A servo opens and shuts the granule gate of a drone's spreader through this gear, and each of the 2,000 drones built a year has one. The gate is a 1.5 mm stainless plate with teeth of module 2 and 20° on a 72-tooth circle, turning 60° about an axis 92 mm from the servo's; measured up from the gate's underside, the servo's 25-tooth spline, 5.92 mm across, ends at 2.6 mm with an M3 thread in its end, a fixed floor lies 0.1 mm below and a roof 8.4 mm above. The servo stalls at 2.5 N m if the gate jams, and fertiliser dust and damp get in.

The distance of 92 mm and the gate's 72 teeth leave 20 teeth here: 2 x (20 + 72) / 2 = 92. That is a 40 mm pitch circle and 44 mm over the tips.

I mould it in glass-filled nylon. It doesn't corrode, runs dry against the stainless gate and costs little at this size. A stall puts 2.5 / 0.02 = 125 N on a tooth. If the full width helps, that bends the root to about 125 / (3.8 x 2 x 0.32) = 51 MPa; if only the 1.5 mm that the gate touches does, to 130. A stall test must settle it.

The gear is 3.8 mm thick, so the 1.5 mm gate stays in mesh if it rides up a little, and the screw's head still fits under the roof. The teeth are 0.25 mm thinner than nominal, which leaves room for dust and for the cut edge of the plate.

The bore is 2.6 mm deep and has 25 moulded teeth for the servo's spline, 5.92 mm across their grooves and 0.3 mm deep. The brief doesn't give the form of the spline's teeth, so the mould's core must be matched to the servo before it is cut. Above the bore a 3.4 mm hole leaves a floor of 1.2 mm for the M3 screw to clamp.

In a plain bore of 5.86 mm the spline would bite only (5.92 - 5.86) / 2 = 0.03 mm deep, and the gear would slip in a stall: 2.5 / 0.00295 = 850 N on 25 x 0.03 x 2.6 = 1.95 mm² is about 435 MPa, and still 260 if the screw's friction takes 1 N m, where damp glass-filled nylon bears some 110. The moulded teeth bring this down to 2.5 / 0.0028 / (25 x 0.3 x 2.6) = 46 MPa.

CAD program (CadQuery, mm):

```python
"""Gate pinion."""

from math import acos, cos, degrees, pi, radians, sin, tan
import cadquery as cq

CLEAR = {3: 3.4, 4: 4.5, 5: 5.5, 6: 6.6}  # clearance holes
GATE_BACKLASH = 0.25
GATE_GEARS = (2, 20, 72)
PINION_T = 3.8
SPLINE = (5.92, 25, 0.3)  # the servo's: diameter, teeth and their depth, which is to be matched to the servo


def polar(r, angle):
    return r * cos(radians(angle)), r * sin(radians(angle))


def tooth_points(module, teeth, backlash):
    """One involute tooth about the x axis: its flanks as (radius, half angle), root to tip."""
    pitch, pressure = module * teeth / 2, radians(20)
    base, root, tip = pitch * cos(pressure), pitch - module * 1.25, pitch + module
    half = (module * pi / 2 - backlash) / (2 * pitch) + tan(pressure) - pressure
    radii = [root + (tip - root) * k / 5 for k in range(6)]
    return [(r, degrees(half - tan(acos(min(base / r, 1))) + acos(min(base / r, 1)))) for r in radii]


def gear(module, teeth, backlash):
    """A spur gear's outline, the first tooth on the x axis."""
    flank, pitch = tooth_points(module, teeth, backlash), 360 / teeth
    (root, foot), (tip, land) = flank[0], flank[-1]
    outline = cq.Workplane("XY").moveTo(*polar(root, -foot))
    for k in range(teeth):
        here = pitch * k
        outline = (
            outline
            .spline([polar(r, here - a) for r, a in flank[1:]], includeCurrent=True)
            .threePointArc(polar(tip, here), polar(tip, here + land))
            .spline([polar(r, here + a) for r, a in flank[-2::-1]], includeCurrent=True)
            .threePointArc(polar(root, here + pitch / 2), polar(root, here + pitch - foot))
        )
    return outline.close()


def spline(d, teeth, depth):
    """A splined shaft's outline, d across the tips; its teeth have straight flanks and small flats."""
    pitch, tip, root = 360 / teeth, d / 2, d / 2 - depth
    corners = [polar(r, pitch * (k + a)) for k in range(teeth) for r, a in ((tip, -0.1), (tip, 0.1), (root, 0.4), (root, 0.6))]
    return cq.Workplane("XY").polyline(corners).close()


result = (
    gear(*GATE_GEARS[:2], backlash=GATE_BACKLASH).extrude(PINION_T)
    .cut(spline(*SPLINE).extrude(2.6))  # moulded teeth for the servo's spline
    .cut(cq.Workplane("XY").circle(CLEAR[3] / 2).extrude(PINION_T))
)
```
